Five controls sit together on the sloping steel console of a driverless truck, and their markings need a face of their own that hands won't wear through to bare steel. Please design that face. It lies on the 2 mm console sheet.

From the middle of the group, x right and y up the slope: two selector knobs at (±36, 36), three push buttons at (−46, −36), (0, −36) and (46, −36). All have 22 mm necks for 22.5 mm holes, and each is pulled down by a ring nut from behind. Knobs are 32 mm across, button collars 30. The nuts can grip up to 10 mm in all.

A display's frame begins 88 mm to the left. The console bends 92 mm below the middle and 89 mm above it. Indoor use, wiped with cleaner. 120 a year.

The controls' own nuts can clamp the plate, so it needs no screws of its own. With the console it makes 4 mm of the 10 that the nuts can grip.

I take 2 mm aluminium 5052, laser cut and anodised. The anodised face is part of the metal, so fingers don't rub it off as they do paint, and there is no steel under it to rust.

The outline is 152 × 136 mm with R 5 corners. That leaves 12 mm to the display's frame and at least 21 mm to either bend, so the plate lies flat. Between the knobs' rims and the button collars there is a clear band of 41 mm for markings, and below the buttons another 17 mm. All five holes are 22.5 mm, cut in the same run as the outline.

CAD program (build123d, mm):

```python
"""Button plate."""

import math
from build123d import *

SHEET_T = 2
KNOBS = [(-36, 36), (36, 36)]
BUTTONS = [(-46, -36), (0, -36), (46, -36)]
BUTTON_HOLE = 22.5


def rect(x0, x1, y0, y1, r=0):
    return [(x0, y0, r), (x1, y0, r), (x1, y1, r), (x0, y1, r)]


def centred(w, h, r=0):
    return rect(-w / 2, w / 2, -h / 2, h / 2, r)


def path(corners, closed=False):
    """Lines and arcs through corners (x, y) or (x, y, radius)."""
    points, runs = [Vector(c[0], c[1]) for c in corners], []
    for k, (corner, p) in enumerate(zip(corners, points)):
        if len(corner) < 3 or not corner[2]:
            runs.append((p, None, p))
            continue
        a, b = (points[k - 1] - p).normalized(), (points[(k + 1) % len(points)] - p).normalized()
        half, r = math.radians(a.get_angle(b)) / 2, corner[2]
        runs.append((p + a * (r / math.tan(half)), p + (a + b).normalized() * (r / math.sin(half) - r), p + b * (r / math.tan(half))))
    edges = []
    for (start, middle, end), after in zip(runs, runs[1:] + (runs[:1] if closed else [])):
        if middle is not None:
            edges.append(Edge.make_three_point_arc(start, middle, end))
        if (after[0] - end).length > 1e-6:
            edges.append(Edge.make_line(end, after[0]))
    return edges


def upward(edges):
    face = Face(Wire(edges))
    return face if face.normal_at().Z > 0 else -face


def outline(corners, *windows):
    """A face from its corners, less its windows."""
    face = upward(path(corners, True))
    return face.cut(*(upward(path(w, True)) for w in windows)).faces()[0] if windows else face


def boss(d, length, *places, mode=Mode.ADD):
    """Cylinders that rise from each place along its z."""
    with Locations(*(places or [Pos()])):
        Cylinder(d / 2, length, align=(Align.CENTER, Align.CENTER, Align.MIN), mode=mode)


def holes(d, points):
    """Holes along z through the whole piece."""
    boss(d, 8000, *(Pos(x, y, -4000) for x, y in points), mode=Mode.SUBTRACT)


with BuildPart() as p:
    extrude(outline(centred(152, 136, 5)), amount=SHEET_T)
    holes(BUTTON_HOLE, KNOBS + BUTTONS)

result = p.part
```
